Two rockers, each with a drive wheel and a caster, carry the front of a 1,000 kg transport robot. This cross member takes their pivots' load into the welded steel chassis. Heights are from the top of the chassis floor, x from the centreline.

1. Pivot axes lie 75 high. Each is held by two 10 mm lugs, at x 252 to 262 and 326 to 336, and brings up to 7 kN.
2. Between the lugs a rocker swings; keep everything above 42 free.
3. The chassis rim's inner face is at x ±404.
4. Lengthwise ribs, 85 high, meet the rear face at x ±118 to ±124. Battery hooks meet the front face there, at heights 50 to 86.
5. A base plate, 236 wide, stands 7 above the floor in the middle.
6. Cables must pass from front to rear near the floor.
7. Needed: 400 a year, for dry halls.

Everything this member meets lies in one plane, so a flat plate on edge does the job: 8 mm S355, laser-cut and welded to the floor, which acts as its lower flange.

Between the inner lugs it is 100 high. That backs the pivots at 75 and the hooks up to 86. From x 252 outward it drops to 36, which leaves 6 under the swinging rocker, and runs on to the rim. The outer lugs therefore stand on the same member as the inner ones and do not hang on the floor plate alone.

A notch 7 high and 236 wide lets it stand over the base plate. Four slots, 86 × 54, let the cables through and save weight. They leave bands of 23 above and at least 16 below. I place them at x ±58 and ±185, so 41 of solid plate remains where the lengthwise ribs and the hooks are welded on.

The part in CadQuery (millimetres):

```python
"""Front rib. It carries the inner pivot lugs, and runs on under the rockers to the outer ones and the rim. It is drawn lying flat: y is the height above the floor, z the thickness."""

import cadquery as cq

HALF_W = 412
BASE_T = 5
RIM_T = 5
RIM_IN = 3.1
BED_HALF = 118
BED_STOCK = 12
RIB_T = 8
FRONT_RIB_H = 100
TIE_H = 36
RIB_WINDOW, RIB_WINDOW_XS = (86, 54), (58, 185)
TUBE_X = 264
TUBE_L = 60
LUG_T = 10
LUG_PLAY = 2
LUG_XS = (TUBE_X - LUG_PLAY - LUG_T, TUBE_X + TUBE_L + LUG_PLAY)
SIDES = (1, -1)


def over_bed(width, at=0):
    """The notch by which a rib crosses the bed. The bed is the base plate in the middle; BASE_T is the floor's thickness."""
    return (
        cq.Workplane("XY")
        .center(at, 0)
        .rect(width, 2 * (BED_STOCK - BASE_T))
        .extrude(RIB_T)
    )


end = HALF_W - RIM_IN - RIM_T
half = [(end, 0), (end, TIE_H), (LUG_XS[0], TIE_H), (LUG_XS[0], FRONT_RIB_H)]
rib = (
    cq.Workplane("XY")
    .polyline([*half, *((-x, z) for x, z in half[::-1])])
    .close()
    .extrude(RIB_T)
    .cut(over_bed(2 * BED_HALF))
    .pushPoints([(s * x, FRONT_RIB_H / 2) for x in RIB_WINDOW_XS for s in SIDES])
    .slot2D(*RIB_WINDOW)
    .cutBlind(RIB_T)
)

result = rib
```
